- Job: the base of a bench imaging cabinet. It carries the whole 32 kg and encloses the mains electrics.
- Datum: x from the centre line, y back from the front face, z up from the bench.
- Four rubber feet, 50 mm across and 22 high, with M6 studs at x ±181, y 25 and 335.
- Above: a flat plastic housing floor at z 75. Four blind posts with 7.1 mm shanks rise through it at x ±178, y 40 and 240.
- One M25 cable gland passes the top at x 70, y 215.
- From the back slides an electrics floor, 344 mm wide, underside at z 24, with units up to z 62. Its panel closes on the back face, y 360, with M4 screws at x ±189, z 48. Under the floor hangs a steel counterweight, 320 mm wide about the centre line, from y 316 to 356 and z 12 to 24.
- Room at the front: 418 mm wide.
- Load: when a hand on the open drawer is about to tip the cabinet, 190 N on each front foot.
- Buffer may drip from above.
- 1,000 a year.

Live parts under a wet chamber call for earthed metal with a closed top, so this is a downward-open box folded from 2 mm steel, cut by laser and powder coated. Apart from small bend reliefs at the corners, the only holes in the top are for the four posts and the gland, and those parts fill them.

The sides turn inward at the bottom in 40 mm lips. These do two jobs. They hold the nuts for the feet, and their inner edges at x ±166 are rails that carry the electrics floor on 6 mm each side. Each foot reaches out to x ±206, right under the side wall, so part of the 190 N goes straight into the wall and the lip bends less.

The back wall is cut away 348 mm wide and up to z 65. That leaves 2 mm each side of the sliding floor and a 10 mm strip that ties the corners together. The corners have reliefs so that the bends don't tear.

The rear feet leave 312 mm between them. At 320 mm wide, the counterweight would run 4 mm into each foot and the electrics floor couldn't slide home. The feet are already as far out as the side walls, so they stay, and the counterweight's designer is asked to make it 300 mm wide. That leaves 6 mm each side and takes only 75 g off it.

The model, in OpenSCAD:

```openscad
// Plinth.

$fn = 96;

eps = 0.01;

BASE = 2;
// holes of clinch nuts and standoffs
CLINCH_4 = 5.4;
CLINCH_6 = 8.7;
FOOT_D = 50;
FOOT_H = 22;
PLINTH_X = 206;
PLINTH_TOP = 75;
PLINTH_LIP = 40;
BACK_Y = 360;
CHASSIS_X = 172;
BAY_TOP = 65;
PANEL_SCREWS = pairs(189, [48]);
FEET = pairs(PLINTH_X - FOOT_D / 2, [FOOT_D / 2, BACK_Y - FOOT_D / 2]);
// the one way down into the plinth, sealed and raised off the floor
FLOOR_GLAND = [70, 215];
FLOOR_GLAND_D = 25;
CRADLE_SCREWS = pairs(178, [40, 240]);
POST_D = 7.1;

// Places on both sides of the middle.
function pairs(x, others) = [for (other = others, side = [-1, 1]) [side * x, other]];

// Stands a drawing (x, z) up across the product at depth y, facing the user.
module upright(y) {
    translate([0, y, 0]) rotate([90, 0, 0]) children();
}

// Round holes that reach depth to both sides of a plane.
module holes(points, d, depth) {
    for (p = points)
        translate(p) cylinder(d = d, h = 2 * (depth + eps), center = true);
}

// A rounded rectangle about (x, z).
module frame(x, z, width, height, radius) {
    translate([x, z])
        offset(r = radius) offset(delta = -radius)
            square([width, height], center = true);
}

// The section of a sheet bent all the way round, by its outer size.
module folded(x, z, width, height, thickness) {
    difference() {
        frame(x, z, width, height, 2 * thickness);
        frame(x, z, width - 2 * thickness, height - 2 * thickness, thickness);
    }
}

// A folded box, open downward, with relieved corners; its end walls cover the edges of its lipped sides.
module open_lid(thickness, x, front, back, top, edge, lip) {
    relief = 2 * thickness + 1;
    height = top - edge;
    middle = (front + back) / 2;

    // top, sides and lips
    upright(back - relief)
        linear_extrude(back - front - 2 * relief)
            difference() {
                folded(0, (top + edge) / 2, 2 * x, height, thickness);
                translate([-(x - lip), edge - 1])
                    square([2 * (x - lip), thickness + 2]);
            }

    // top and end walls
    rotate([90, 0, 90])
        linear_extrude(2 * (x - relief), center = true)
            difference() {
                folded(middle, edge, back - front, 2 * height, thickness);
                translate([front - 1, edge - height - 1])
                    square([back - front + 2, height + 1]);
            }

    // end walls, out to the corners
    for (y = [front, back - thickness])
        translate([-x, y, edge])
            cube([2 * x, thickness, height - relief]);

    // sides, up to the end walls
    for (u = [-x, x - thickness])
        translate([u, front + relief / 2, edge + relief])
            cube([thickness, back - front - relief, height - 2 * relief]);
}

difference() {
    open_lid(BASE, PLINTH_X, 0, BACK_Y, PLINTH_TOP, FOOT_H, PLINTH_LIP);

    // the chassis' way
    upright(BACK_Y + eps)
        linear_extrude(BASE + 2 * eps)
            frame(0, FOOT_H, 2 * CHASSIS_X + 4, 2 * (BAY_TOP - FOOT_H), 2);

    translate([0, 0, FOOT_H]) holes(FEET, CLINCH_6, BASE);
    translate([0, 0, PLINTH_TOP]) {
        holes(CRADLE_SCREWS, POST_D, BASE);
        holes([FLOOR_GLAND], FLOOR_GLAND_D + 1, BASE);
    }
    upright(BACK_Y) holes(PANEL_SCREWS, CLINCH_4, BASE);
}
```
